When a satellite is let go, spring-loaded pushers drive it off the launcher. This part carries one spring and guides its pusher; it stays behind. Datum: its underside, on a flat foot, and the pusher's axis.
- Three M3 screws come up through the foot on a 16 mm radius, reaching 6 mm into the part.
- The spring is 38 mm outside and 31 mm inside, of 3.5 mm wire, and 100 mm long when free. Loaded, it is 70 mm long, its top is 94 mm above the datum, and it presses with up to 160 N. Its end coil must be gripped.
- The pusher's stem, of 7075 aluminium coated with bonded PTFE, is 9.9 mm thick and ends 26 mm above the datum when loaded. A 15 mm washer and an M5 screw on its end must stop it after 20 mm.
- It must slide freely in vacuum, from −40 to 65 °C.
- 200 needed yearly.

Everything here is round about one axis, so it is turned from 6061 bar, from both ends. The spring's top and loaded length put its seat 24 mm up. A collar there, 31.6 mm across, grips the end coil; above it the body narrows to 28 mm, so that the other coils move freely. The bores of coiled springs vary by some tenths of a millimetre, so a collar only 0.08 mm over the nominal one would leave a spring of 31.5 mm bore 0.42 mm loose. The spring's designer is therefore asked to hold the bore to 31 ± 0.5 mm, and the collar, turned to ±0.05 mm, is 0.1 mm over the widest. A tighter coil opens as it is twisted on: the tightest by 1.1 mm, which bends its wire to about 600 MPa, and hard-drawn spring wire bears that.

The stem runs in a 10 mm bore, 14 mm long, at the top. Reamed to H7, it leaves the stem about 0.1 mm of play. The stem's PTFE keeps the two from galling in vacuum, and as both are aluminium, heat and cold hardly change the play. Below that the bore widens to 22 mm, where washer and screw head travel. The step lies 46 mm up, 20 mm above the stem's loaded end, and so is the stop. The spring still presses then, so nothing rattles loose. The tube between bore and spring is 3 mm thick. The M3 threads are 8 mm deep.

CAD program (FreeCAD, mm):

```python
"""Spring guide."""

import math
import FreeCAD as App
import Part
from FreeCAD import Vector

METRIC = {3: (0.5, 3.4, 6, 5.5, 2.5), 4: (0.7, 4.5, 8, 7, 3), 5: (0.8, 5.5, 10, 8.5, 4), 6: (1, 6.6, 11, 10, 5), 8: (1.25, 9, 15, 13, 6)}
GUIDE_D = 42
GUIDE_H = 24
GUIDE_PIN = 28
GUIDE_L = 60
GUIDE_BORE = 22
GUIDE_NECK = 14
GUIDE_SCREW_R = 16
PUSHER_D = 10
PUSH_WIRE = 3.5
PUSH_D = 38
UP, DOWN = Vector(0, 0, 1), Vector(0, 0, -1)


def sin(angle):
    return math.sin(math.radians(angle))


def cos(angle):
    return math.cos(math.radians(angle))


def ring(radius, count, start=0):
    return [(radius * cos(start + 360 * k / count), radius * sin(start + 360 * k / count)) for k in range(count)]


def on(spots, z=0):
    """Mouths of holes in a level face."""
    return [Vector(x, y, z) for x, y in spots]


def drill(body, mouths, d, depth, way):
    """Cuts holes that run from their mouths along way."""
    return body.cut([Part.makeCylinder(d / 2, depth, mouth, way) for mouth in mouths])


def tap(body, mouths, size, depth, way):
    body = drill(body, mouths, size, depth, way)
    return drill(body, mouths, size - METRIC[size][0], depth + 3 * METRIC[size][0], way)


def turned(*points):
    """Revolves an outline of (radius, z) about Z."""
    corners = [Vector(r, 0, z) for r, z in points]
    outline = Part.Face(Part.makePolygon(corners + corners[:1]))
    return outline.revolve(Vector(0, 0, 0), Vector(0, 0, 1), 360)


GUIDE_HOLES = ring(GUIDE_SCREW_R, 3, 90)
SPRING_SEAT = PUSH_D / 2 - PUSH_WIRE + 0.3  # the collar is 0.1 over the widest spring's bore, 31.5; turn it to 0.05 either way

part = turned((0, 0), (GUIDE_D / 2, 0), (GUIDE_D / 2, GUIDE_H), (SPRING_SEAT, GUIDE_H), (SPRING_SEAT, GUIDE_H + PUSH_WIRE),
              (GUIDE_PIN / 2, GUIDE_H + 2 * PUSH_WIRE), (GUIDE_PIN / 2, GUIDE_L - 1), (GUIDE_PIN / 2 - 1, GUIDE_L), (0, GUIDE_L))
part = drill(part, on([(0, 0)]), GUIDE_BORE, GUIDE_L - GUIDE_NECK, UP)
part = drill(part, on([(0, 0)], GUIDE_L), PUSHER_D, GUIDE_NECK, DOWN)
part = tap(part, on(GUIDE_HOLES), 3, 8, UP)

result = part.removeSplitter()
Part.show(result)
```
